- Buoyancy block between the deck and the fairing of a small underwater vehicle; at least 0.3 kg of lift at 150 m depth. Two per vehicle, 60 a year.
- Datum: vehicle's centre on the deck's upper face; x and y outward, z up. The block fills the quarter with x above 15 and y above 56.
- Fairing's inside, half length x half width: about 156 x 182 at z = 30, 135 x 152 at 47, 124 x 123 at 51, with full round corners.
- Vertical duct: 115 mm across, at (0, 115). One of its fixing ears, with screw 6 mm high, at (44, 68).
- A tube clamp, 20 mm thick at x = 66, reaches y = 74 and must lift out past the block.
- Fairing posts, 10 mm across, at (135, 140) and (141, 88), each with an 8 mm web out to the fairing. From y = 80 to 148 a rib lines the fairing up to z = 25; its inner face runs along x = 154 and, above y = 94, on an 87 mm radius about (67, 94).
- A thruster nozzle rises 6 mm through the deck at (109, 113), turned 45°.
- Deck threads: M4 at (124, 77) and (80, 142).

Every cubic centimetre under the fairing counts, so I start from the room and cut away only what the neighbours need. The material is rigid closed-cell foam of 250 kg/m³, a grade that works at 300 m. Softer foam would shrink with depth and lose its lift. About 0.44 litres gives 0.33 kg.

It is milled from a block. The domed top becomes flat steps from 41 to 51 mm high, which a plain end mill cuts quickly and which stay a millimetre or more inside the fairing. The outer shoulder is 35 mm high with a 12 mm round.

A 117 mm arc clears the duct. A 26 mm slot lets the clamp lift out, and two 13 mm notches pass the posts. Underneath, pockets 7.5 mm deep clear nozzle and ear.

The two M4 screws sit in 14 mm wells on a seat 29 mm up, so they press on a thick column of foam, with large washers to spread the load.

CAD program (build123d, mm):

```python
"""Float A."""

import functools
import math
from build123d import *

CLEAR = {2: 2.4, 3: 3.4, 4: 4.5, 5: 5.5, 6: 6.6}
SADDLE_X = 66
DUCT_Y, DUCT_D = 115, 110
SHELL_POSTS = [(135, 140), (141, 88)]
LINER_WALL = 2.5
LINER_EAR_R = 64
LINER_EARS = (90, 227, 313)
DECK_BORE = DUCT_D + 2 * LINER_WALL + 1
FOAM_X, FOAM_Y, FOAM_H, FOAM_R, FOAM_EDGE, FOAM_SLOT = (20, 153), (57, 180), 35, 86, 12, (26, 77)  # a hull clamp lifts out through the slot
FOAM_BOLTS = [(124, 77), (80, 142)]
FOAM_SEAT = 29
FOAM_WELL = 14
FOAM_NOTCH = 13
CROWNS = [(140, 165, 80, 41), (138, 160, 80, 43), (133, 149, 72, 45), (128, 142, 72, 47), (122, 126, 68, 49), (116, 99, 60, 51)]  # half length, half width, corner and height of the floats' steps, 1 or more inside the shell
CROWN_H = CROWNS[-1][-1]
FOAM_POCKET, FOAM_EAR_D, FOAM_POCKET_H = (54, 52, 11), 30, 7.5  # over a nozzle, and over a duct liner's ear
THRUSTER_X = 109
THRUSTER_Y = 113


def polar(radius, angle):
    return radius * math.cos(math.radians(angle)), radius * math.sin(math.radians(angle))


def rod(d, z0, z1, at=(0, 0), mode=Mode.ADD):
    with Locations((*at, (z0 + z1) / 2)):
        Cylinder(d / 2, abs(z1 - z0), mode=mode)


DECK_LINER_HOLES = [(x, DUCT_Y + y) for x, y in (polar(LINER_EAR_R, a) for a in LINER_EARS)]


def float_blank(grown=0):
    with BuildSketch() as plan:
        with Locations((FOAM_X[0], FOAM_Y[0] - grown)):
            Rectangle(FOAM_X[1] - FOAM_X[0] + grown, FOAM_Y[1] - FOAM_Y[0] + 2 * grown, align=Align.MIN)
        fillet(plan.vertices().group_by(Axis.X)[-1].sort_by(Axis.Y)[-1], FOAM_R + grown)
    return plan.sketch


@functools.cache
def float_plan():
    """The float abaft the starboard duct."""
    with BuildSketch() as plan:
        add(float_blank())
        with Locations((0, DUCT_Y)):
            Circle(DECK_BORE / 2 + 0.5, mode=Mode.SUBTRACT)
        with Locations((SADDLE_X, 0)):
            RectangleRounded(*FOAM_SLOT, FOAM_WELL / 2, align=(Align.CENTER, Align.MIN), mode=Mode.SUBTRACT)
        for x, y in SHELL_POSTS:
            SlotCenterPoint((x + FOAM_NOTCH, y), (x, y), FOAM_NOTCH, mode=Mode.SUBTRACT)
    return plan.sketch


def float_pocket():
    with BuildSketch() as plan:
        with Locations((THRUSTER_X, THRUSTER_Y)):
            RectangleRounded(*FOAM_POCKET, rotation=-45)
    return plan.sketch


@functools.cache
def make_float_a():
    with BuildPart() as foam:
        with BuildSketch():
            RectangleRounded(2 * FOAM_X[1], 2 * FOAM_Y[1], FOAM_R)
        extrude(amount=FOAM_H)
        fillet(foam.edges().group_by(Axis.Z)[-1], FOAM_EDGE)
        for x, y, r, height in CROWNS:
            with BuildSketch():
                RectangleRounded(2 * x, 2 * y, r)
            extrude(amount=height)
        extrude(float_plan(), CROWN_H, dir=(0, 0, 1), mode=Mode.INTERSECT)
        extrude(float_pocket(), FOAM_POCKET_H, dir=(0, 0, 1), mode=Mode.SUBTRACT)
        rod(FOAM_EAR_D, 0, FOAM_POCKET_H, DECK_LINER_HOLES[-1], Mode.SUBTRACT)
        with Locations([(*p, CROWN_H) for p in FOAM_BOLTS]):
            CounterBoreHole(CLEAR[5] / 2, FOAM_WELL / 2, CROWN_H - FOAM_SEAT)
    return foam.part


result = make_float_a()
```
